Between a chiller's liquid receiver and its filter drier runs a short level pipe, which is also where a service engineer cuts the line to change the drier. From the mouth of the receiver's outlet, the drier's mouth lies 200 mm ahead, 14 mm to one side and at the same height, with both axes parallel and both sockets made for 12 mm tube, 10 mm deep. A compressor that rocks on rubber mounts stands on the other side, its shell 143 mm in radius about an upright axis 163 mm ahead and 150 mm to that side; the liquid reaches 32 bar, and 400 pipes are wanted a year.

A rocking compressor sets the route as much as the two sockets do. Straight on from the receiver, a 12 mm pipe would pass the shell with only 1 mm to spare. I move it over to the drier's line before it reaches the shell's widest point, where 15 mm is then left.

Two opposite bends of 13° make the 14 mm offset. They lie level, at a radius of 24 mm, which is two diameters.

Outside the sockets, about 50 mm stays straight at the receiver and 84 mm at the drier. A tube cutter can run round the pipe near the receiver, and the new drier's joint gets a round end.

The pipe is copper, 12 × 1 mm, which can be cut and brazed again on site. Its wall carries 3.2 × 5.5 / 1 = 18 MPa.

The part in OpenSCAD (millimetres):

```openscad
// Receiver pipe. The origin is the centre of its end in the receiver's socket,
// 10 behind the socket's mouth; +Y points ahead, +X to the drier's side.

$fn = 96;

SOCKET = 10;
LIQUID_D = 12;
PIPE_WALL = 1;
PIPE_BEND = 2;
RECEIVER = [-34, -283];
RECEIVER_OUT = [-50, 238];
DRIER_X = -70;
DRIER_Y = 22;
DRIER_L = 170;
RECEIVER_PIPE = [
    [RECEIVER[0] + RECEIVER_OUT[0], RECEIVER[1] + 10],
    [RECEIVER[0] + RECEIVER_OUT[0], -210],
    [DRIER_X, -150],
    [DRIER_X, DRIER_Y - DRIER_L / 2 + SOCKET]
];

BEND_STEPS = 12;
eps = 0.01;

function heading(a, b) = atan2(b[1] - a[1], b[0] - a[0]);
function along(h) = [cos(h), sin(h)];
function right(h) = [sin(h), -cos(h)];

// The stations [point, heading] of the arc that rounds corner p.
function arc(p, h0, h1, bend) =
    let (
        side = sign(h1 - h0),
        start = p - along(h0) * bend * tan(abs(h1 - h0) / 2),
        centre = start - right(h0) * side * bend
    )
    [for (i = [0 : BEND_STEPS])
        let (h = h0 + (h1 - h0) * i / BEND_STEPS)
        [centre + right(h) * side * bend, h]];

// A round rod along a route in the XY plane; extra: how far it runs past each end.
module rod(points, d, bend, extra = 0) {
    last = len(points) - 1;
    h_first = heading(points[0], points[1]);
    h_last = heading(points[last - 1], points[last]);
    stations = [
        [points[0] - along(h_first) * extra, h_first],
        for (i = [1 : 1 : last - 1])
            each arc(points[i], heading(points[i - 1], points[i]),
                     heading(points[i], points[i + 1]), bend),
        [points[last] + along(h_last) * extra, h_last]
    ];
    n = $fn;
    m = len(stations);

    polyhedron(
        points = [
            for (s = stations, i = [0 : n - 1])
                let (q = s[0] + right(s[1]) * d / 2 * cos(360 * i / n))
                [q[0], q[1], d / 2 * sin(360 * i / n)]
        ],
        faces = [
            [for (i = [n - 1 : -1 : 0]) i],
            for (k = [0 : m - 2], i = [0 : n - 1])
                let (j = (i + 1) % n)
                each [
                    [k * n + i, k * n + j, (k + 1) * n + j],
                    [k * n + i, (k + 1) * n + j, (k + 1) * n + i]
                ],
            [for (i = [0 : n - 1]) (m - 1) * n + i]
        ],
        convexity = 4
    );
}

// A tube along a route, about the route's first point.
module tube(route, d, bore, bend) {
    points = [for (p = route) p - route[0]];
    difference() {
        rod(points, d, bend);
        rod(points, bore, bend, extra = eps);
    }
}

tube(RECEIVER_PIPE, LIQUID_D, LIQUID_D - 2 * PIPE_WALL, PIPE_BEND * LIQUID_D);
```
